A nest that holds a lamp half stands on six round steel pillars. Your part carries the pillars and fixes them to a tool plate. Datum: the middle of the tool plate's face, x along the lamp. Sizes are in mm.

The tool plate is aluminium, flat under the whole part, with M10 threads at (±224, ±55) and 6 mm dowels at (±224, 0), standing 12 high. Their distance can vary by 1. The pillars are 25 in diameter, at (±182, ±45) and (0, ±45), each with an M8 thread in its foot. They must be held sideways to 0.05. The nest above is 425 x 130, and the part must be removable from the tool plate with the nest in place. Upright stops 22 across stand at (±317, 0).

The press puts up to 5.4 kN through the six pillars together. It takes 80 a year, two per machine.

I mill this from 6061 aluminium plate, 475 x 160 x 15 mm, and anodise it with the fits masked.

The length comes from access. The M10 screws at x = 224 must be reached past a nest that ends at 212.5, so their 16 mm heads clear it by 3.5 mm, and the plate runs on to 237.5.

The thickness is a sum at each pillar. A recess 9 mm deep from below hides the M8 screw head, a 25.05 mm seat 3 mm deep from above holds the pillar sideways, and 3 mm of metal between them is clamped. Each pillar brings 0.9 kN. Its rim rests outside the 15 mm recess on solid metal, at about 3 MPa.

One dowel stands in a reamed hole and the other in a 6.05 x 8 mm slot along x, cut in the same set-up, so a 1 mm error in their distance does no harm.

The model, in FreeCAD:

```python
"""Nest base."""

import FreeCAD as App
import Part
from FreeCAD import Vector

DOWEL = 6
EASY = 0.02
PILLAR_D = 25
PILLAR_SEAT = 3
DOWEL_SLOT = (8, DOWEL + 0.05)
SINK_M8 = 9
NEST_BASE = (475, 160, 15)
PLATE_R = 3
SIDES = (-1, 1)


def corners(x, y):
    return [(i * x, j * y) for i in SIDES for j in SIDES]


def pair(x, y=0):
    return [(-x, y), (x, y)]


def rounded_block(length, width, height, radius, x=0, y=0):
    block = Part.makeBox(length, width, height, Vector(x - length / 2, y - width / 2, 0))
    uprights = [e for e in block.Edges if e.BoundBox.ZLength > height / 2]
    return block.makeFillet(radius, uprights)


def cylinders(points, diameter, height, z=0):
    return [Part.makeCylinder(diameter / 2, height, Vector(x, y, z)) for x, y in points]


PILLARS, BASE_SCREWS = corners(182, 45) + [(0, -45), (0, 45)], corners(224, 55)
BASE_DOWELS = pair(BASE_SCREWS[-1][0])


top = NEST_BASE[2]
dowel_slot = rounded_block(*DOWEL_SLOT, top, DOWEL / 2, *BASE_DOWELS[1])
sinks = cylinders(PILLARS, 15, SINK_M8)

holes = cylinders(BASE_SCREWS, 11, top)
holes += cylinders(BASE_DOWELS[:1], DOWEL + EASY, top)
holes += cylinders(PILLARS, 9, top)
seats = cylinders(PILLARS, PILLAR_D + 0.05, PILLAR_SEAT, top - PILLAR_SEAT)

base = rounded_block(*NEST_BASE, PLATE_R)
for tool in holes + seats + [dowel_slot] + sinks:
    base = base.cut(tool)

result = base.removeSplitter()
Part.show(result)
```
